- Housing of a desk voice companion: a cube with cat's ears and forelegs. Indoors; 3,000 a year.
- Datum: middle of the lower front edge; x right, y back, z up, mm.
- Front: a face plate 44.6 square, 1.7 thick, corner radius 4.3, sits flush.
- Roof: key caps 5.6 x 4.6 at x 0 and ±9.3, y 10.5; key board 29 x 15 x 2, underside z 41.7, front edge y 6.5. Ribs on the face plate stop the board 0.3 in front. A lamp shines up through the roof at x −5, y 16.
- Rear, outside at y 42: USB-C mouth at x −11, z 9.1; switch knob at x 11, z 9.25, travel 2; tail peg 5 square, 3 long, at x 0, z 8.
- Two posts of the carrier, a frame screwed to the face plate, 4.0 across, end at x ±18.8, y 39, z 21.8; screws pull them rearwards.
- Socket board 35 x 11 x 1, underside z 6.5, rear edge y 40.8, with a notch there at x 0, 9 wide and 5.4 deep, round the tail's boss. The switch's case on it, 9 wide and 3.5 high, ends at the same edge. Fingers on the carrier stop the board 0.2 in front, against a USB plug's push of 20 N.
- Speaker 30 x 20 x 7, front y 31, centre x 0, z 27, sounding rearwards. A foam gasket behind it, 3 thick and squeezed to 2, presses it forwards.
- 20 N backwards near an ear's tip. Heat inside: 1.3 W.

Boards, speaker, caps and face enter from the front, so the shell is one box open there, moulded in ABS. Four slides form the outer sides, which stay square without draft. The inside draws forwards with 0.6°, so the 2 mm wall thickens towards the rear.

- The mouth steps from 45 to 44 square, which leaves a ledge 0.3 behind the plate.
- Boards slide into grooved rails on roof and floor; no screws are needed.
- Post seats have flat floors 1.5 thick, with the screw heads sunk behind them.
- The speaker snaps between two hooks 5 wide. Windows in the rear wall let the mould form their 0.5 barbs.
- A boss 8 square backs the tail's socket. One corner is cut, so the tail fits one way.
- The walls shed the heat: 1.3 W / (0.0107 m² x 10 W/m²K) = 12 K above the room, which ABS bears. Two rows of nine vents carry off only about 0.1 W of it.
- Ears have a hollow front, which a moving insert in the roof's slide forms, and behind it a pocket that opens into the room. The hollow is closed above, so the insert draws forwards by 2.5 before the slide lifts. 20 N x 8.8 = 176 Nmm, shared by the roof before and behind the foot, gives about 10 MPa. The cored foot itself, with a section modulus of about 80 mm³, bears about 2 MPa.
- Solid, the ears would be about 7.5 thick and the forelegs, with the wall, about 5.5, where ABS should stay under about 4: they would sink and might hold voids. So both are cored from inside, by lifters, to walls of about 1.3 (under the ears' grooves) to 4. The forelegs' lifters move inwards by 3.5, and their pockets end before the speaker's hooks. The ears' lifters move down by 7, which at 12° takes 7 / tan 12° = 33 of ejector travel. The ears' pockets stay within x ±13, clear of the key board's rails. That leaves the thickest place, about 4.2, at each ear's outer foot, where a faint sink may show.

The part in CadQuery (millimetres):

```python
"""Shell."""

import math
import cadquery as cq

WIDTH, HEIGHT, DEPTH, CORNER = 48, 48, 42, 6
MID = HEIGHT / 2
RIM, EDGE = 1.5, 0.5
CROWN_ROWS = [(0, 17.8, 5.5, 41), (0.8, 7.5, 14.5, 20)]  # the roof swells a little between keys and ears: height, half width, front, rear
WALL, ROOT_R = 2, 1  # at the mouth, and the radius inside the rear wall
DRAFT, SHUT_OFF = 0.6, 3  # degrees: of the room, ribs and bosses, and of faces where steel shuts on steel
ROOF = HEIGHT - WALL
BACK = DEPTH - WALL
RIB = 1  # ribs, rims and hooks at their tips
PLAY, LEAD_IN = 0.2, 0.3  # between a moulded face and what it locates, and the chamfer that leads it in
SLIDE_PLAY = 0.3  # round what slides in
PLATE_T = 1.7
LEDGE_Y = PLATE_T + SLIDE_PLAY  # the carrier's posts set the face's depth; this ledge only backs it under a hard push
KEY_PITCH, KEY_Y, KEY_PLAY = 9.3, 10.5, 0.2
KEY_XS = (-KEY_PITCH, 0, KEY_PITCH)
CAP_W = 5.6
CAP_L = 4.6
CAP_TOP = 49.3
NOTCH_W, NOTCH_L = 0.7, 2.4
HUMP_W, HUMP_L, HUMP_Y, HUMP_TOP = 2.1, 3.8, 10.2, 49.2  # a rounded ridge in each gap between the keys
LAMP_SLOT, LAMP_SLOT_R, LAMP_AT = (4.2, 2.2), 0.5, (-5, 16)
ARM_SINK = 0.8
ARM_ROWS = [(10.6, 18.2, 19.8, 22.0, -0.6), (11.3, 16.6, 19.6, 24.2, 0.8), (12.6, 15.5, 19.6, 27.4, 2.2), (14.5, 14.8, 20.4, 30.2, 3.1),
            (17.0, 15.0, 22.2, 32.0, 3.4), (19.5, 16.6, 23.9, 32.9, 3.3), (22.0, 19.0, 25.2, 33.2, 3.1), (24.5, 20.5, 25.8, 33.0, 2.8),
            (27.0, 21.2, 25.8, 32.2, 2.3), (29.5, 22.1, 25.8, 31.0, 1.7), (31.5, 23.2, 26.0, 29.6, 0.9), (33.2, 25.2, 26.4, 27.8, -0.6)]
ARM_CORE_SINK = 2.5  # from the body's side into the room
ARM_CORE_ROWS = tuple((z, front + 1.8, crest, rear - 3.4, proud - 2.3) for z, front, crest, rear, proud in ARM_ROWS[3:-2])  # ends before the speaker's hooks
EAR_X, EAR_Y, EAR_TURN = 11.5, 18.1, 4
EAR_ROWS = [(0, -5.2, 6.0, 0, 9.4), (2, -4.9, 5.2, 0.1, 8.5), (4, -4.3, 4.3, 0.2, 7.3), (6, -3.3, 3.3, 0.3, 5.9),
            (7.6, -2.3, 2.4, 0.4, 4.4), (8.8, -1.3, 1.5, 0.6, 3.1), (9.5, -0.3, 0.5, 1.1, 1.8)]
EAR_SECTION = [(0.5, 0), (0.72, 0), (0.88, 0.02), (0.97, 0.15), (1, 0.4), (0.96, 0.7), (0.81, 0.94), (0.56, 1),
               (0.29, 0.92), (0.1, 0.66), (0.01, 0.35), (0.01, 0.14), (0.07, 0.02), (0.25, 0)]  # fractions of a row's width and depth
EAR_HOLLOW = [(-0.5, 4.3, 2.7), (2, 4, 2.6), (4, 3.4, 2.4), (6, 2.5, 2.1), (7.6, 1.5, 1.7), (8.7, 0.4, 1.1)]  # height, half width, depth
EAR_HOLLOW_Y = -0.9
EAR_GROOVES = [((2.4, 0.4), (4.3, 0.9), 0.3), ((1.3, 0.4), (4.1, 2.1), 0.7), ((0.3, 0.6), (3.8, 3.3), 0.9), ((-0.2, 2.3), (3.4, 4.5), 0.7),
               ((0.0, 3.9), (2.9, 5.6), 0.4), ((0.4, 5.4), (2.3, 6.7), 0.2), ((0.6, 6.7), (1.6, 7.7), 0.1), ((-0.5, 5.0), (0.2, 8.2), 0.2),
               ((-1.1, 3.0), (-1.0, 7.0), -0.2), ((-1.9, 2.8), (-1.9, 5.6), -0.1), ((-2.7, 2.8), (-2.7, 4.0), -0.1),
               ((-3.1, 1.8), (-1.2, 1.8), 0.1)]  # from, to, bow: they fan out from the foot toward the outer rim
GROOVE_W, GROOVE_DEPTH = 0.5, 0.4
EAR_CORE = [(-2.5, [(-3, 3.5), (1.7, 3.5), (2, 8.3), (-0.6, 8.3), (-3, 5.8)]),
            (4.6, [(-1, 3.6), (1.6, 3.6), (1.6, 4.8), (-0.2, 4.8), (-1, 4.2)])]  # height and corners; its lifter comes down between the key board's rails
EAR_CORE_R = 0.3
TAIL_Z = 8
TAIL_PEG, TAIL_PEG_L, TAIL_PEG_KEY, TAIL_PLAY = 5, 3, 1.5, 0.1  # square with a cut corner; a screw draws the root against the wall
TAIL_BOSS = 8
TAIL_BOSS_FLOOR = 1.5
TAIL_BOSS_Y = DEPTH - TAIL_PEG_L - SLIDE_PLAY - TAIL_BOSS_FLOOR
CLEAR_D = 2
HEAD_ROOM = 3.6
CARRIER_Y = 18.8
CARRIER_T = 1.5
TRAY_Y = CARRIER_Y + CARRIER_T
POSTS = [(-18.8, 21.8), (18.8, 21.8)]
POST_D = 4.4
SEAT_D, SEAT_DEPTH, SEAT_FLOOR, LOCK_SINK = 6.4, 0.8, 1.5, 1.5
LOCK_Y = DEPTH - LOCK_SINK
POST_END = LOCK_Y - SEAT_FLOOR
KEY_BOARD, KEY_BOARD_Y, KEY_BOARD_Z = (29, 15, 2), 14, 41.7
RAIL_LAP = 1
KEY_BOARD_FRONT = KEY_BOARD_Y - KEY_BOARD[1] / 2
SPEAKER = (30, 20, 7)
SPEAKER_Y = 31
SPEAKER_Z = 27
DIAPHRAGM = (24, 14)
OUTLET_D, OUTLET_PITCH, OUTLET_ROWS = 2, 3.6, (4, 5, 4)
SPEAKER_RIB_H = 4
HOOK_Z, HOOK_W, BARB, HOOK_NOSE, HOOK_LAND = 28, 5, 0.5, 1.4, 0.4
VENT_W, VENT_PITCH, VENT_COUNT = 1.6, 2.8, 9
VENT_ROWS = ((14.1, 2.4), (41.8, 4.8))  # height and length
SOCKET_BOARD, SOCKET_BOARD_Z = (35, 11, 1), 6.5
SOCKET_BOARD_SINK = 0.8  # its edge lies in the rear wall, so that the receptacle's mouth is flush
SOCKET_BOARD_FRONT = BACK + SOCKET_BOARD_SINK - SOCKET_BOARD[1]
SOCKET_BOARD_TOP = SOCKET_BOARD_Z + SOCKET_BOARD[2]
USB_X = -11
USB_SHELL = (8.94, 3.26, 7.3)
USB_OPENING = (9.5, 3.9)  # outside it, 12.5 x 7 stay clear for a USB Type-C plug's body
USB_Z = SOCKET_BOARD_TOP + USB_SHELL[1] / 2
SLIDER = (9, 3.6, 3.5)
SLIDER_TRAVEL = 2
KNOB = 1.5
SLIDER_X = -USB_X
KNOB_Z = SOCKET_BOARD_TOP + SLIDER[2] / 2


def across(y, x=0, z=0):
    """The plane across the body at depth y; its sketches are drawn in x and z, and a negative extrusion runs to the rear."""
    return cq.Workplane("XZ", origin=(x, y, z))


def lean(length, angle=DRAFT):
    """How far a drafted face moves over a length."""
    return length * math.tan(math.radians(angle))


def rounded(w, h, r):
    """A rectangle with rounded corners."""
    return cq.Sketch().rect(w, h).vertices().fillet(r)


def loft(wires):
    """A smooth solid through a row of sections."""
    return cq.Workplane(obj=cq.Solid.makeLoft(wires))


def rib(tip, root, x, z, w, h, angle=DRAFT):
    """A bar, w x h at its tip, that widens by its draft toward its root in the rear."""
    grow = 2 * lean(root - tip, angle)
    return across(root, x, z).rect(w + grow, h + grow).extrude(root - tip, taper=angle)


def tail_peg(grow=0, draft=0):
    """Section of the tail's peg: a square with one corner cut, so that it goes in one way only. The draft moves all its sides outward."""
    half = TAIL_PEG / 2 + grow + draft
    key = TAIL_PEG_KEY + (2 - math.sqrt(2)) * draft
    return [(-half, -half), (half, -half), (half, half), (key - half, half), (-half, half - key)]


def lead_in(y, x, z, w, h, way):
    """The chamfer at the mouth of a w x h pocket that runs from depth y, to the rear (way 1) or to the front (-1)."""
    return across(y, x, z).rect(w + 2 * LEAD_IN, h + 2 * LEAD_IN).extrude(-way * LEAD_IN, taper=45)


def rails(board, front, z, root_z):
    """The pair of rails in which a board slides from the front: each a grooved bar on a web that joins roof or floor at root_z."""
    w, length, t = board
    edge, slot_h = w / 2 + SLIDE_PLAY, t + PLAY
    bar_w = RAIL_LAP + SLIDE_PLAY + RIB
    bar = rib(front, BACK + EDGE, edge + RIB - bar_w / 2, z + slot_h / 2, bar_w, slot_h + 2 * RIB)
    web = rib(front, BACK + EDGE, edge + RIB / 2, (z + root_z) / 2, RIB, abs(root_z - z))
    return bar.union(web).mirror("YZ", union=True)


def board_slot(board, front, z):
    """The groove in a pair of rails, whose end stops the board. The face that the board lies on has no draft."""
    w, length, t = board
    end_w, end_h = w + 2 * PLAY, t + PLAY
    mouth_w, mouth_h = end_w + 2 * lean(length), end_h + lean(length)
    slot = loft([
        across(front, 0, z + mouth_h / 2).rect(mouth_w, mouth_h).val(),
        across(front + length, 0, z + end_h / 2).rect(end_w, end_h).val(),
    ])
    return slot.union(lead_in(front, 0, z + mouth_h / 2, mouth_w, mouth_h, 1))


def hook_windows():
    """The openings in the rear wall through which the mould forms the barbs of the speaker's hooks."""
    w = PLAY + BARB + HOOK_LAND
    window = rib(SPEAKER_Y, DEPTH, SPEAKER[0] / 2 + PLAY - w / 2, HOOK_Z, w, HOOK_W + 2 * PLAY, SHUT_OFF)
    return window.mirror("YZ", union=True)


def speaker_hooks():
    """A snap hook at each side of the speaker, before its window frees the barb."""
    face_x, tip_x, end_y = SPEAKER[0] / 2 + PLAY, SPEAKER[0] / 2 - BARB, SPEAKER_Y - HOOK_NOSE
    hook = (
        cq.Workplane("XY", origin=(0, 0, HOOK_Z))
        .polyline([(tip_x, BACK), (tip_x, SPEAKER_Y - HOOK_LAND), (face_x + PLAY, end_y), (face_x + RIB, end_y),
                   (face_x + RIB + lean(BACK - end_y, SHUT_OFF + DRAFT), BACK)])
        .close()
        .extrude(HOOK_W, both=True)
        .intersect(rib(end_y, DEPTH, face_x, HOOK_Z, HOOK_W, HOOK_W))
    )
    return hook.mirror("YZ", union=True)


def humps():
    """The two rounded ridges between the keys."""
    r, end = HUMP_W / 2, HUMP_L / 2
    bend = r * math.sqrt(0.5)
    hump = (
        cq.Workplane("YZ", origin=(KEY_PITCH / 2, HUMP_Y, HUMP_TOP - r))
        .moveTo(-end, 0)
        .threePointArc((r - end - bend, -bend), (r - end, -r))
        .lineTo(end - r, -r)
        .threePointArc((end - r + bend, -bend), (end, 0))
        .close()
        .revolve(360, (0, 0), (1, 0))
    )
    return hump.mirror("YZ", union=True)


def room():
    """The room inside the shell, and the step that takes the front plate."""
    inside = (
        across(LEDGE_Y, z=MID)
        .placeSketch(rounded(WIDTH - 2 * WALL, HEIGHT - 2 * WALL, CORNER - WALL))
        .extrude(LEDGE_Y - BACK, taper=DRAFT)
        .faces(">Y").edges().fillet(ROOT_R)
    )
    step = (
        across(0, z=MID)
        .placeSketch(rounded(WIDTH - 2 * RIM, HEIGHT - 2 * RIM, CORNER - RIM))
        .extrude(-LEDGE_Y, taper=DRAFT)
    )
    return inside.union(step)


def arms(rows=ARM_ROWS, sink=ARM_SINK):
    """Both arms: steep in front, fading into the wall behind. The rows of their cores give the pockets inside them."""
    foot = WIDTH / 2 - sink
    sections = []
    for z, front, crest, rear, proud in rows:
        rise = proud + sink
        sections.append(
            cq.Workplane("XY", origin=(0, 0, z))
            .bezier([(foot, front), (foot + 1.6 * rise, front + 0.2 * (crest - front)), (foot + rise, crest + 0.3 * (rear - crest)), (foot, rear)])
            .close()
            .val()
        )
    return loft(sections).mirror("YZ", union=True)


def ear_hollow(y):
    return loft([
        cq.Workplane("XY", origin=(0, y, z))
        .bezier([(-half, 0), (-0.7 * half, 1.33 * depth), (0.7 * half, 1.33 * depth), (half, 0)])
        .close()
        .val()
        for z, half, depth in EAR_HOLLOW
    ])


def ear_groove(start, end, bow):
    """A slot along an arc that bows to the left of its chord, through the whole ear."""
    way = math.atan2(end[1] - start[1], end[0] - start[0])
    turn = 2 * math.atan(2 * bow / math.dist(start, end))
    crest = ((start[0] + end[0]) / 2 - bow * math.sin(way), (start[1] + end[1]) / 2 + bow * math.cos(way))
    quarter = math.pi / 2

    def beside(point, angle):
        return (point[0] + GROOVE_W / 2 * math.cos(angle), point[1] + GROOVE_W / 2 * math.sin(angle))

    return (
        cq.Workplane("XZ")
        .moveTo(*beside(start, way + turn - quarter))
        .threePointArc(beside(crest, way - quarter), beside(end, way - turn - quarter))
        .threePointArc(beside(end, way - turn), beside(end, way - turn + quarter))
        .threePointArc(beside(crest, way + quarter), beside(start, way + turn + quarter))
        .threePointArc(beside(start, way + turn + 2 * quarter), beside(start, way + turn - quarter))
        .close()
        .extrude(-EAR_ROWS[0][-1])
    )


def on_roof(part):
    """Places a part of the ear on the roof, at both sides."""
    return part.rotate((0, 0, 0), (0, 0, 1), EAR_TURN).translate((EAR_X, EAR_Y, HEIGHT)).mirror("YZ", union=True)


def ears():
    """Both ears, standing on the roof: pointed hoods with a hollow, ribbed front."""
    ear = loft([
        cq.Workplane("XY", origin=(0, 0, z))
        .spline([(inner + u * (outer - inner), front + v * (rear - front)) for u, v in EAR_SECTION], periodic=True, makeWire=True)
        .val()
        for z, inner, outer, front, rear in EAR_ROWS
    ])
    ear = ear.cut(ear_hollow(EAR_HOLLOW_Y))
    groove_floor = ear_hollow(EAR_HOLLOW_Y + GROOVE_DEPTH)
    for start, end, bow in EAR_GROOVES:
        ear = ear.cut(ear_groove(start, end, bow).intersect(groove_floor))
    return on_roof(ear)


def ear_cores():
    """The pockets that core both ears from inside, through the roof."""
    sections = []
    for z, corners in EAR_CORE:
        outline = cq.Workplane("XY", origin=(0, 0, z)).polyline(corners).close().val()
        sections.append(outline.fillet2D(EAR_CORE_R, outline.Vertices()))
    return on_roof(loft(sections))


def make_shell():
    """Slides form the four sides, so these need no draft; inside, all but the hooks' barbs and the cores of ears and arms draws toward the open front."""
    shell = (
        across(0, z=MID)
        .placeSketch(rounded(WIDTH, HEIGHT, CORNER))
        .extrude(-DEPTH)
        .faces("<Y").edges().fillet(EDGE)
        .faces(">Y").edges().chamfer(EDGE)
        .union(arms())
    )

    # The roof's crown, and the humps between the keys
    crown = loft([
        cq.Workplane("XY", origin=(0, (front + rear) / 2, HEIGHT + rise)).ellipse(half, (rear - front) / 2).val()
        for rise, half, front, rear in CROWN_ROWS
    ])
    shell = shell.union(crown).union(humps())
    shell = shell.cut(room()).cut(arms(ARM_CORE_ROWS, ARM_CORE_SINK))

    # Openings for the keys, and the lamp's slot
    opening_h = CAP_TOP + EDGE - ROOF
    keys = (
        cq.Workplane("XY", origin=(0, 0, ROOF - EDGE))
        .pushPoints([(x, KEY_Y) for x in KEY_XS])
        .rect(CAP_W + 2 * KEY_PLAY, CAP_L + 2 * KEY_PLAY)
        .extrude(opening_h)
    )
    notches = (
        cq.Workplane("XY", origin=(0, 0, ROOF - EDGE))
        .pushPoints([(x, KEY_Y - CAP_L / 2 - KEY_PLAY + NOTCH_L / 2) for x in KEY_XS])
        .rect(CAP_W + 2 * NOTCH_W, NOTCH_L)
        .extrude(opening_h)
    )
    lamp = cq.Workplane("XY", origin=(*LAMP_AT, ROOF - EDGE)).placeSketch(rounded(*LAMP_SLOT, LAMP_SLOT_R)).extrude(opening_h)
    shell = shell.cut(keys.union(notches)).cut(lamp)

    # Rails for the key board and for the socket board
    for board, front, z, root_z in ((KEY_BOARD, KEY_BOARD_FRONT, KEY_BOARD_Z, HEIGHT - RIM), (SOCKET_BOARD, SOCKET_BOARD_FRONT, SOCKET_BOARD_Z, RIM)):
        shell = shell.union(rails(board, front, z, root_z)).cut(board_slot(board, front, z))

    # Speaker: outlet, ribs above and below, a hook at each side
    outlets = [((column - (count - 1) / 2) * OUTLET_PITCH, SPEAKER_Z + (row - 1) * OUTLET_PITCH)
               for row, count in enumerate(OUTLET_ROWS) for column in range(count)]
    shell = shell.cut(across(BACK).pushPoints(outlets).circle(OUTLET_D / 2).extrude(-WALL))
    for side in (-1, 1):
        rib_z = SPEAKER_Z + side * (SPEAKER[1] + 2 * PLAY + RIB) / 2
        shell = shell.union(rib(BACK - SPEAKER_RIB_H, BACK, 0, rib_z, DIAPHRAGM[0], RIB))
    shell = shell.cut(lead_in(BACK - SPEAKER_RIB_H, 0, SPEAKER_Z, SPEAKER[0], SPEAKER[1] + 2 * PLAY - 2 * lean(LEAD_IN), 1))
    shell = shell.union(speaker_hooks()).cut(hook_windows())

    # Vents
    for z, length in VENT_ROWS:
        shell = shell.cut(across(BACK, z=z).rarray(VENT_PITCH, VENT_PITCH, VENT_COUNT, 1).slot2D(length, VENT_W, 90).extrude(-WALL))

    # Flat-floored seats for the carrier's posts, with the lock screws' heads sunk behind them
    seat_y = POST_END - SEAT_DEPTH
    seat_l = BACK + EDGE - seat_y
    shell = shell.union(across(BACK + EDGE).pushPoints(POSTS).circle(SEAT_D / 2 + lean(seat_l)).extrude(seat_l, taper=DRAFT))
    post_tip = POST_D / 2 - lean(POST_END - TRAY_Y)
    shell = shell.cut(across(seat_y).pushPoints(POSTS).circle(post_tip + PLAY).extrude(-SEAT_DEPTH))
    shell = shell.cut(across(seat_y).pushPoints(POSTS).circle(post_tip + PLAY + LEAD_IN).extrude(-2 * LEAD_IN, taper=45))
    shell = (
        shell.copyWorkplane(cq.Workplane("ZX", origin=(0, DEPTH, 0)))
        .pushPoints([(z, x) for x, z in POSTS])
        .cboreHole(CLEAR_D, HEAD_ROOM, LOCK_SINK, DEPTH - POST_END)
    )

    # Openings for the USB-C receptacle and the power switch's knob, and a pocket for the switch's case
    shell = shell.cut(across(BACK, USB_X, USB_Z).slot2D(*USB_OPENING).extrude(-WALL))
    shell = shell.cut(
        across(BACK, SLIDER_X, KNOB_Z)
        .rect(KNOB + SLIDER_TRAVEL + 2 * (SLIDE_PLAY + PLAY), KNOB + 2 * (SLIDE_PLAY + PLAY))
        .extrude(-WALL)
    )
    shell = shell.cut(
        cq.Workplane("XY", origin=(SLIDER_X, BACK, SOCKET_BOARD_TOP))
        .box(SLIDER[0] + 2 * (SLIDE_PLAY + PLAY), SOCKET_BOARD_SINK + PLAY, SLIDER[2] + SLIDE_PLAY + PLAY, centered=(True, False, False))
    )

    # Socket for the tail's peg, with a floor for its screw
    boss_l = DEPTH - EDGE - TAIL_BOSS_Y
    boss_w = TAIL_BOSS + 2 * lean(boss_l)
    shell = shell.union(
        across(DEPTH - EDGE, z=TAIL_Z)
        .placeSketch(rounded(boss_w, boss_w, RIB + lean(boss_l)))
        .extrude(boss_l, taper=DRAFT)
    )
    socket_l = TAIL_PEG_L + SLIDE_PLAY
    shell = shell.cut(
        across(DEPTH, z=TAIL_Z)
        .polyline(tail_peg(TAIL_PLAY, lean(socket_l)))
        .close()
        .extrude(socket_l, taper=DRAFT)
    )
    shell = shell.cut(across(TAIL_BOSS_Y, z=TAIL_Z).circle(CLEAR_D / 2).extrude(-TAIL_BOSS_FLOOR))
    return shell.union(ears()).cut(ear_cores())


result = make_shell()
```
